Top cover over the batteries and electrics of a walk-behind site machine. Datum: the front axle's centre at ground level, x to the rear, z up.

- The chassis' top edges run through (x, z) = (1000, 715), (480, 715), (241, 685), (47, 615) and (−122, 512). The cover must not rattle on them.
- Side skirts, 2 mm thick and with inner faces 474 mm apart, are welded under its long edges. They carry all the fastenings.
- A nose cover continues it from x = −125.
- A lift cylinder and its hoses rise through it from x = 665 rearward, within 50 mm of the middle. The cover must come off forward with the cylinder in place.
- It keeps off rain and falling debris, but needn't be airtight.
- 150 a year.

The chassis' outline is a row of straight lines, so the cover follows it in four flat facets with three bends of 7° to 13°. A press brake makes these without a tool of its own. The sheet is 2 mm DC01, laser-cut and painted.

It lies 3 mm above the chassis' edges, so it can't drum on them. It is 478 mm wide, flush with the outsides of the skirts.

The cylinder's opening is 128 mm wide, 14 mm clear on each side, and starts at x = 645. It runs out through the rear edge: a closed hole would trap the cylinder, while this slot lets the cover slide off forward. Its front corners have a 40 mm radius, which an edge trim can follow.

The front edge stops 1 mm short of the corner, half of the seam to the nose cover.

The part in OpenSCAD (millimetres):

```openscad
// Hood.

$fn = 96;
eps = 0.1;

FRAME_Y = 212;
FRAME_T = 20;
PANEL_T = 3;
HOOD_T = 2;
FRAME_OUT = FRAME_Y + FRAME_T;
HOOD_TOP = 720;
HOOD_REAR = 1000;
HOOD_SEAM = 2;
HOOD_BENDS = [[480, HOOD_TOP], [240, 690], [45, 620], [-125, 516], [-243, 411]]; // the nose cover starts at the last but one
HOOD_BEND_R = 3; // inside radius
HOOD_SLOT = [645, 64, 40]; // start, half width and corners of the slot for the lift cylinder and its hoses
HOOD_GAP = 2;
SKIRT_Y = FRAME_OUT + PANEL_T + HOOD_GAP;

BEND_STEPS = 8;

skin = concat([[HOOD_REAR, HOOD_TOP]], HOOD_BENDS);
ways = [for (k = [0 : len(skin) - 2]) heading(skin[k], skin[k + 1])];
last = len(skin) - 2; // the corner at the nose cover

function polar(centre, radius, angle) = centre + radius * [cos(angle), sin(angle)];

function heading(a, b) = (atan2(b[1] - a[1], b[0] - a[0]) + 360) % 360;

// Corner k of the hood's facets, so far under its skin.
function hood_corner(k, inset) =
    polar(skin[k], inset / cos((ways[k] - ways[k - 1]) / 2), (ways[k - 1] + ways[k]) / 2 + 90);

// One face of the bent sheet, so far under the skin, from the rear to the seam.
function hood_face(inset) =
    let (seam = polar(hood_corner(last, HOOD_T / 2), HOOD_SEAM / 2, ways[last - 1] + 180))
    concat(
        [[HOOD_REAR, HOOD_TOP - inset]],
        [for (k = [1 : last - 1], i = [0 : BEND_STEPS])
            polar(hood_corner(k, HOOD_BEND_R + HOOD_T),
                  HOOD_BEND_R + HOOD_T - inset,
                  ways[k - 1] + (ways[k] - ways[k - 1]) * i / BEND_STEPS - 90)],
        [polar(seam, HOOD_T / 2 - inset, ways[last - 1] - 90)]
    );

function reversed(points) = [for (i = [len(points) - 1 : -1 : 0]) points[i]];

module hood_sheet() {
    rotate([90, 0, 0])
        linear_extrude(2 * (SKIRT_Y + HOOD_T), center = true)
            polygon(concat(hood_face(0), reversed(hood_face(HOOD_T))));
}

module hood_slot() {
    start = HOOD_SLOT[0];
    half = HOOD_SLOT[1];
    corner = HOOD_SLOT[2];
    translate([0, 0, HOOD_TOP - HOOD_T - eps])
        linear_extrude(HOOD_T + 2 * eps)
            hull() {
                for (side = [-1, 1])
                    translate([start + corner, side * (half - corner)])
                        circle(corner);
                translate([start + corner, -half])
                    square([HOOD_REAR - start - corner + eps, 2 * half]);
            }
}

module hood() {
    difference() {
        hood_sheet();
        hood_slot();
    }
}

hood();
```
